This cover closes the chain side of a bench laminator, indoors, 2,000 a year; x runs outward from the inner face of a 3 mm steel side plate, y back from a line 10 mm ahead of the cover's front and z up from the bench, in mm. The plate's edge has corners (y/z/radius) at 44/19/3, 358/19/3, 386.5/69/16.5, 386.5/261.5/51.5, 129.5/261.5/31.5, 13.5/145.5/41.5 and 13.5/71/16.5, an ear 104 wide rising through the top at y 248, and 5.5 mm holes at 100/31, 369/64, 375/150, 278/250, 215/250 and 26/136. Below z 26 the plate is cut away before y 81 and behind y 321, and tabs 30 wide bend out there to x 30, at z 20 to 23. Under them rubber feet 25 across reach up to z 20 at x 20, y 63 and 339; the tip of a heater, which is fixed at its far end, reaches x 49 at 162/154.5 when cold and about x 57 when its 700 mm of heated sheath are at their hottest, 650 °C; and a 30 mm knob at 52/78, whose outer end stands at x 85 to 100, must be turned by fingers.

The cover hides a moving chain and a warm heater end, so it is a deep, closed shell in flame-retardant ABS. At 2,000 a year an injection mould pays for the bosses and the well, which a folded cover would need as added parts.

Walls are 3 mm with 1.5° of draft. The shell is 69 mm deep and its rim overlaps the plate's edge with 0.5 mm of play. The outer panel is sunk 3 mm, which still leaves 14 mm of air beyond the cold heater and about 6 mm beyond the hot one, which grows some 8 mm (700 mm x 630 K x 0.0000185).

Round the knob a well 54 mm across and 40 mm deep gives fingers 12 mm at the mouth, and the knob passes a 34 mm hole in its floor.

Six bosses run down to the plate's outer face. Each is tied to the wall by a 2.4 mm rib and cored for an M5 insert, so the screws come from inside and none show. The rim is notched for the ear and the feet.

The part in CadQuery (millimetres):

```python
"""Right housing."""

import math
import cadquery as cq

INNER, PLATE = 364, 3  # half the room between the plates; their gauge
FOOT_H = 20
FOOT_D = 25
FOOT_X = 384
FOOT_YS = (63, 339)
EAR_BASE = 104
TOP, FRONT, DEPTH, WALL, DRAFT = 265, 10, 69, 3, 1.5
CORNERS = [(42, 15.5, 6), (360, 15.5, 6), (390, 68, 20), (390, TOP, 55), (128, TOP, 35), (FRONT, 147, 45), (FRONT, 70, 20)]
BORDER, SUNK = 19, 3
BOSSES, INSERT_D = [(100, 31), (369, 64), (375, 150), (278, 250), (215, 250), (26, 136)], 6
RIB_ANGLES = [-90, -29.7449, 0, 90, 90, 165.2416]  # from each boss square to the nearest wall
WELL_D, WELL_DEPTH, WELL_HOLE = 54, 40, 34  # round the lower tension knob
MANDRELS = [(52, 78), (248, 294)]  # lower, upper


def outline(x, inset=0, taper=0):
    """The rounded outline at x, drawn in by inset, then by taper about the same corner centres."""
    path = cq.Workplane("YZ", origin=(x, 0, 0))
    for i, (y, z, r) in enumerate(CORNERS):
        before, after = CORNERS[i - 1], CORNERS[(i + 1) % len(CORNERS)]
        a = math.atan2(z - before[1], y - before[0]) - math.pi / 2
        b = math.atan2(after[1] - z, after[0] - y) - math.pi / 2
        half = (b - a) % (2 * math.pi) / 2
        r = max(r - inset, 3)
        reach = (inset + r) / math.cos(half)
        cy, cz = y - reach * math.cos(a + half), z - reach * math.sin(a + half)
        start, middle, end = [
            (cy + (r - taper) * math.cos(t), cz + (r - taper) * math.sin(t)) for t in (a, a + half, b)
        ]
        path = path.lineTo(*start) if i else path.moveTo(*start)
        path = path.threePointArc(middle, end)
    return path.close().val()


def panel_outline(x, inset, taper=0):
    """The sunk panel's edge at x, which leaves a rim round the knob's well."""
    panel = cq.Face.makeFromWires(outline(x, BORDER - inset * 0.8, taper))
    rim = cq.Wire.makeCircle(
        WELL_D / 2 + 9 - inset * 0.8 + taper, cq.Vector(x, *MANDRELS[0]), cq.Vector(1, 0, 0)
    )
    return panel.cut(cq.Face.makeFromWires(rim)).clean().Faces()[0].outerWire()


def housing_form(inset):
    """The housing's outside (inset 0) or the room in it (inset WALL), standing on x = 0 toward +x."""
    face = DEPTH - inset
    draft = math.tan(math.radians(DRAFT))
    body = cq.Solid.makeLoft([outline(0, inset), outline(face, inset, face * draft)])
    # sunk panel
    panel = cq.Solid.makeLoft([
        panel_outline(face, inset),
        panel_outline(face - SUNK, inset, SUNK * math.tan(math.radians(20))),
    ])
    # the knob's well
    r = WELL_D / 2 + inset
    well = cq.Solid.makeCone(
        r, r - WELL_DEPTH * draft, WELL_DEPTH, cq.Vector(face, *MANDRELS[0]), cq.Vector(-1, 0, 0)
    )
    return (
        cq.Workplane(obj=body)
        .faces(">X").edges().fillet(4.5 - inset)
        .cut(cq.Workplane(obj=panel))
        .cut(cq.Workplane(obj=well))
    )


def notches():
    """For the plate's ear and the feet."""
    r = FOOT_D / 2 + 0.75
    x = FOOT_X - INNER
    notch = cq.Workplane("XY", origin=(0, MANDRELS[1][0], TOP - WALL / 2)).box(
        PLATE, EAR_BASE + 2, WALL + 2, centered=(False, True, True)
    )
    for y in FOOT_YS:
        plane = cq.Workplane("XY", origin=(x, y, FOOT_H))
        notch = notch.union(plane.circle(r).extrude(-2 * WALL)).union(
            plane.polyline([(0, -r), (0, r), (-x, r + 0.6), (-x, -r - 0.6)]).close().extrude(-2 * WALL)
        )
    return notch


shell = housing_form(0).cut(housing_form(WALL))

# screw bosses, each tied to the wall
ties = outline(0, 2.2)
height = DEPTH - WALL - PLATE
for boss, angle in zip(BOSSES, RIB_ANGLES):
    length = ties.distance(cq.Vertex.makeVertex(0, *boss))
    a = math.radians(angle)
    plane = cq.Plane(origin=(DEPTH - WALL, *boss), xDir=(0, math.cos(a), math.sin(a)), normal=(-1, 0, 0))
    shell = shell.union(
        cq.Workplane(plane)
        .circle(5.6).extrude(height, taper=0.5)
        .moveTo(length / 2, 0).rect(length, 2.4).extrude(height, taper=0.5)
    )
for boss in BOSSES:
    insert = cq.Solid.makeCone(
        INSERT_D / 2 + 0.02, INSERT_D / 2 - 0.55, height, cq.Vector(PLATE, *boss), cq.Vector(1, 0, 0)
    )
    shell = shell.cut(cq.Workplane(obj=insert))

shell = shell.cut(notches())
shell = shell.cut(
    cq.Workplane("YZ", origin=(DEPTH - WELL_DEPTH, *MANDRELS[0])).circle(WELL_HOLE / 2).extrude(-WALL)
)

result = shell
```
